- Base of a rolling toy robot of about 675 g. Datum: floor under the waist; x left, y rear, z up.
- Skirt: inside 93 × 142 mm at z = 11, with arches reaching x = ±58.5 at the rear wheels and a hump reaching y = 77.9. Four bosses end at z = 11, at (±25, ±59).
- Drive turret: 55 mm across, axis (0, -25), turning endlessly. Its 11 mm collar pushes up at z = 29 with about 4 N; above it is an 8 mm journal.
- Three AA cells along x: axes at y = 16, 31, 46 and z = 16.6, with slide-in end contacts.
- Gear case feet: z = 42, at (±17.5, -34) and (±17.5, 20).
- Rear wheels: 3 mm steel pins at y = 44, z = 12; inner wheel faces at x = ±49.5.
- Battery door: four 5 mm hooks and an M3 screw at (35, 29); 67 N pull.
- Slide switch at (-38, -8), reached from below.
- 100,000 a year.

Nearly everything in the base needs a fixed place relative to the floor, so one ABS moulding holds it all. A 2 mm plate at z = 9 to 11 carries two deep boxes, the turret's well and the battery bay, which also stiffen it.

The well leaves about 1 mm round the turret. Its 2 mm roof takes the collar's thrust, and an 8.3 mm hole guides the journal. Posts for the gear case rise from the roofs of both boxes, which keeps them short.

Each wheel pin is pressed through two walls of a hollow outrigger, so it can't tilt as it would in one thin wall. Two slides in the mould form those cross holes; the rest draws vertically.

Slots in the plate take the door's hooks, and a brass insert its screw, because the screw is driven at every change of cells. Two 2 mm kerbs shield the door's long edges from fingernails.

CAD program (CadQuery, mm):

```python
"""Chassis."""

import math
import cadquery as cq

SIDES = (1, -1)
SHELL = 2.2  # the housings' wall
WALL = 2
THIN = 1.5
DRAFT, CORE_DRAFT = 0.75, 0.55
PLAY = 0.15  # a side, between mouldings
LIP = 1.5
PILOT = 2.05
CLEARANCE = 2.9
BOSS = 5.5
SMALL_PILOT = 1.7
SMALL_BOSS = 4.8
SKIRT_ROWS = [(2, 49.6, 75.7, 76), (47, 44.5, 64.5, 62.7), (85, 40, 55.1, 50.8), (112, 36.6, 48.4, 42.2), (122, 35.1, 44.7, 39), (128, 33.6, 39.8, 36.3), (134, 31, 32, 31)]  # height, half width, front, back
SKIRT_FULL = 2.6
HUMP_HALF = 16
ARCH = (39.3, 58.5, 26)  # inner side, outer side, top; it runs out at the seam, so that the rear shell slides on over the wheels
FLOOR_Z = 9
FLOOR_TOP = 11
CHASSIS_SCREW = (25, 59)
TURRET_Y = -25
TURRET_WELL = 57
TURRET_HUB = 8
ROOF_Z, ROOF_TOP = 29, 31
CELL_PITCH = 15
BAY_Y = 31
CELL_Z = 16.6
BAY_HALF, BAY_WIDE, BAY_TOP = 28.3, 22.6, 24.3
CONTACT_W = 11
CONTACT_SLOT = 1
CONTACT_LIP = 1.2
DOOR_T, DOOR_SLIDE, DOOR_HOOK_W = 2, 2.8, 5
DOOR_HOOKS = [(x, y) for x in (-35.7, 33) for y in (15, 43.5)]
DOOR_SCREW = (35, 29)
DOOR_SCREW_L = 10
DOOR_THREAD_L = 3.5
INSERT_D = 4
INSERT_L = 4
CLIP_D = 6
SWITCH_AT = (-38, -8)
SWITCH_Z = 15.5
SWITCH_HOLES = 7.5
REAR_X, REAR_Y, REAR_D, REAR_W, REAR_PIN = 53, 44, 24, 7, 3
PRESS = 0.09
CASE_FEET, FOOT_X, FOOT_Z = (-34, 20), 17.5, 42
POWER_WIRE = 1.2
SUPPLY_FORKS = [(s * 24, 33, BAY_TOP + THIN) for s in SIDES]


def tan(degrees):
    return math.tan(math.radians(degrees))


def polar(radius, degrees):
    return radius * math.cos(math.radians(degrees)), radius * math.sin(math.radians(degrees))


def both(half):
    """A whole outline from its right half, which runs from the top down; it runs anticlockwise."""
    return half[::-1] + [(-x, y) for x, y in half if x]


def group(shapes):
    """Several solids on one workplane, to be joined or cut together."""
    return cq.Workplane("XY").newObject(shapes)


def prism(corners, z0, z1):
    """The outline at z0, drawn to z1."""
    return cq.Workplane("XY", origin=(0, 0, z0)).polyline(corners).close().extrude(z1 - z0)


def block(x0, x1, y0, y1, z0, z1, draft=DRAFT):
    """A rib or pocket of those sizes at z0, which grows toward z1."""
    (x0, x1), (y0, y1), g, way = sorted((x0, x1)), sorted((y0, y1)), abs(z1 - z0) * tan(draft), math.copysign(1, z1 - z0)
    plane = cq.Plane((x0, y1 if way > 0 else y0, z0), xDir=(1, 0, 0), normal=(0, -way, 0))
    return cq.Solid.makeWedge(x1 - x0, abs(z1 - z0), y1 - y0, -g, -g, x1 - x0 + g, y1 - y0 + g).moved(cq.Location(plane))


def post(d, z0, z1, at=(0, 0), draft=DRAFT):
    """A boss or hole, d across at z0, which grows toward z1."""
    plane = cq.Plane((*at, z0), xDir=(0.6, 0.8, 0), normal=(0, 0, z1 - z0))
    high = abs(z1 - z0)
    shape = cq.Solid.makeCone(d / 2, d / 2 + high * tan(draft), high) if draft else cq.Solid.makeCylinder(d / 2, high)
    return shape.moved(cq.Location(plane))


def pin(d, z0, z1, at=(0, 0)):
    return post(d, z0, z1, at, 0)


def pilot(mouth, end, at=(0, 0), d=PILOT):
    """The cored hole for a tapping screw."""
    return post(d + 0.1, mouth, end, at, -CORE_DRAFT)


def skirt_section(half, depth, count=21):
    """Points (x, depth) round half of the skirt, a little past the seam."""
    points = []
    for k in range(count):
        c, s = polar(1, -9 + 198 * k / (count - 1))
        r = (abs(c) ** SKIRT_FULL + abs(s) ** SKIRT_FULL) ** (-1 / SKIRT_FULL)
        points.append(((half - depth * r * s * tan(DRAFT)) * r * c, depth * r * s))
    return points


def lead_fork(gap):
    """It stands on z = 0 and grips leads that run along y, so that no pull reaches the solder."""
    return block(-gap / 2 - 1.4, gap / 2 + 1.4, -0.7, 0.7, 3.5, -0.3).cut(block(-gap / 2, gap / 2, -2, 2, 0.6, 4))


CHASSIS_SCREWS = [(s * CHASSIS_SCREW[0], t * CHASSIS_SCREW[1]) for s in SIDES for t in SIDES]
FOOT_SCREWS = [(s * FOOT_X, y) for s in SIDES for y in CASE_FEET]
SWITCH_SCREWS = [(SWITCH_AT[0], SWITCH_AT[1] + s * SWITCH_HOLES) for s in SIDES]
OUTRIGGER = (ARCH[0] + 1.8, REAR_X - REAR_W / 2 - 0.3, 16)  # inner side, outer side, top
CELL_YS = [BAY_Y + k * CELL_PITCH for k in (-1, 0, 1)]
TERMINALS, BRIDGES = [(-1, CELL_YS[0]), (1, CELL_YS[2])], [(1, BAY_Y - CELL_PITCH / 2), (-1, BAY_Y + CELL_PITCH / 2)]  # side, y; the first terminal is plus
TAG_W = 3
INSERT_Z = FLOOR_Z - DOOR_T + DOOR_SCREW_L - DOOR_THREAD_L + 0.1
DOOR_FRONT, DOOR_BACK = (BAY_Y + s * (BAY_WIDE + 1.2) for s in (-1, 1))


def chassis_rooms(grow):
    """The turret's well, the battery bay, the room that the door's screw backs out and slides in, and the hollows of the outriggers; or with grow the walls round them."""
    (inner, outer, top), (x, y), r = OUTRIGGER, DOOR_SCREW, CLIP_D / 2 + 0.3 + grow
    return [post(TURRET_WELL - 0.4 + 2 * grow, ROOF_Z + grow * (ROOF_TOP - ROOF_Z) / THIN, FLOOR_Z, (0, TURRET_Y), CORE_DRAFT),
            block(-BAY_HALF - grow, BAY_HALF + grow, BAY_Y - BAY_WIDE - grow, BAY_Y + BAY_WIDE + grow, BAY_TOP + grow, FLOOR_Z, CORE_DRAFT),
            block(x - r - grow / 2, x + DOOR_SLIDE + r, y - r, y + r, INSERT_Z + grow, FLOOR_Z, CORE_DRAFT),
            *(block(s * (inner + 2.2 - 1.4 * grow), s * (outer - 2.2 + 1.4 * grow), REAR_Y - 3 - grow, REAR_Y + 3 + grow, top - THIN + grow, FLOOR_Z, CORE_DRAFT) for s in SIDES)]


def wheel_pin_holes(reach):
    start = OUTRIGGER[0] - 0.3
    return [cq.Workplane("YZ", origin=(s * start, REAR_Y, REAR_D / 2)).circle((REAR_PIN - PRESS) / 2).extrude(s * (reach - start)).val() for s in SIDES]


def contact_slot(side, y, span):
    """A contact slides up it, behind two lips."""
    half, top = (span + CONTACT_W) / 2, CELL_Z + CONTACT_W / 2
    return [block(side * (BAY_HALF - CONTACT_SLOT), side * BAY_HALF, y - half, y + half, top, FLOOR_Z, CORE_DRAFT),
            block(side * (BAY_HALF - 4), side * (BAY_HALF - 0.5), y - half + CONTACT_LIP, y + half - CONTACT_LIP, top, FLOOR_Z, CORE_DRAFT)]


_, half, front, back = (a + (b - a) * (FLOOR_TOP - SKIRT_ROWS[0][0]) / (SKIRT_ROWS[1][0] - SKIRT_ROWS[0][0]) - SHELL - 0.4 for a, b in zip(*SKIRT_ROWS[:2]))
wing = REAR_Y - REAR_D / 2 - 1
tail, nose = ([(s * x, s * y) for x, y in skirt_section(half, depth)[2:-2]] for s, depth in zip(SIDES, (back, front)))

chassis = (
    cq.Workplane("XY", origin=(0, 0, FLOOR_Z))
    .moveTo(*tail[0])
    .spline(tail[1:], includeCurrent=True)
    .lineTo(*nose[0])
    .spline(nose[1:], includeCurrent=True)
    .close()
    .extrude(FLOOR_TOP - FLOOR_Z)
)
chassis = chassis.union(prism([(-23, 64), (23, 64), (HUMP_HALF - 1.9, 77.1), (1.9 - HUMP_HALF, 77.1)], FLOOR_Z, FLOOR_TOP))  # under the speaker
chassis = chassis.union(group([block(-OUTRIGGER[0] - 1, OUTRIGGER[0] + 1, REAR_Y - 8, REAR_Y + 3.5, FLOOR_Z, FLOOR_TOP, 0)]))
chassis = chassis.union(prism(both([(OUTRIGGER[1] - 1, REAR_Y - 4), (OUTRIGGER[1] - 1, wing), (ARCH[1] - 0.4, wing), (ARCH[1] - 0.4, LIP + 0.3)]), FLOOR_Z, FLOOR_TOP))  # wings close the arches ahead of the wheels
chassis = chassis.union(group([block(s * BAY_HALF, s * (OUTRIGGER[0] + 2), REAR_Y - 5.4, REAR_Y - 3.8, OUTRIGGER[2] + 2, FLOOR_TOP) for s in SIDES]))
chassis = chassis.union(group(chassis_rooms(THIN)))
chassis = chassis.union(group([lead_fork(POWER_WIRE).moved(cq.Location(cq.Vector(*at))) for at in SUPPLY_FORKS]))
chassis = chassis.union(group([post(BOSS, FOOT_Z, BAY_TOP + 0.5 if y > 0 else ROOF_Z + 0.5, (x, y)) for x, y in FOOT_SCREWS]))
chassis = chassis.union(group([post(SMALL_BOSS, SWITCH_Z, FLOOR_TOP, at) for at in SWITCH_SCREWS] + [post(2 * INSERT_D, INSERT_Z + INSERT_L + 1, INSERT_Z + 0.5, DOOR_SCREW)]))
chassis = chassis.cut(group(chassis_rooms(0)))
chassis = chassis.union(group([block(-20, 20, y - 0.5, y + 0.5, CELL_Z + 2.5, BAY_TOP) for _, y in BRIDGES]))  # between the cells
chassis = chassis.union(group([block(s * (BAY_HALF - CONTACT_SLOT - CONTACT_LIP), s * (BAY_HALF + 0.5), BAY_Y - BAY_WIDE - 0.5, BAY_Y + BAY_WIDE + 0.5, FLOOR_Z, BAY_TOP + 0.5, CORE_DRAFT) for s in SIDES]))
chassis = chassis.cut(group([cut for places, span in ((TERMINALS, 0), (BRIDGES, CELL_PITCH)) for at in places for cut in contact_slot(*at, span)]))
chassis = chassis.union(group([block(-BAY_HALF, BAY_HALF, y - 0.6, y + 0.6, FLOOR_Z, FLOOR_Z - DOOR_T, 0) for y in (DOOR_FRONT - 0.8, DOOR_BACK + 0.8)]))  # kerbs keep a fingernail from under the door
chassis = chassis.cut(group([pin(TURRET_HUB + 0.3, ROOF_Z, ROOF_TOP, (0, TURRET_Y))]))
chassis = chassis.cut(group([block(s * (BAY_HALF - CONTACT_SLOT), s * BAY_HALF, y - TAG_W / 2 - PLAY, y + TAG_W / 2 + PLAY, BAY_TOP + 3, CELL_Z + CONTACT_W / 2, 0) for s, y in TERMINALS]))
chassis = chassis.cut(group([pilot(FOOT_Z, BAY_TOP + THIN + 0.3 if y > 0 else ROOF_TOP, (x, y)) for x, y in FOOT_SCREWS] + [pilot(SWITCH_Z, FLOOR_Z, at, SMALL_PILOT) for at in SWITCH_SCREWS]))
chassis = chassis.cut(group([pin(CLEARANCE, FLOOR_Z, FLOOR_TOP, at) for at in CHASSIS_SCREWS] + [pin(INSERT_D, FLOOR_Z, BAY_TOP, DOOR_SCREW)]))
chassis = chassis.cut(cq.Workplane("XY", origin=(*SWITCH_AT, FLOOR_Z)).rect(2 * 1.9, 2 * 3.5).extrude(FLOOR_TOP - FLOOR_Z).edges("|Z").fillet(0.5))
chassis = chassis.cut(group([block(x - PLAY, x + WALL + DOOR_SLIDE + PLAY, y - DOOR_HOOK_W / 2 - 0.2, y + DOOR_HOOK_W / 2 + 0.2, FLOOR_Z, FLOOR_TOP, 0) for x, y in DOOR_HOOKS]))
chassis = chassis.cut(group(wheel_pin_holes(REAR_X)))

result = chassis
```
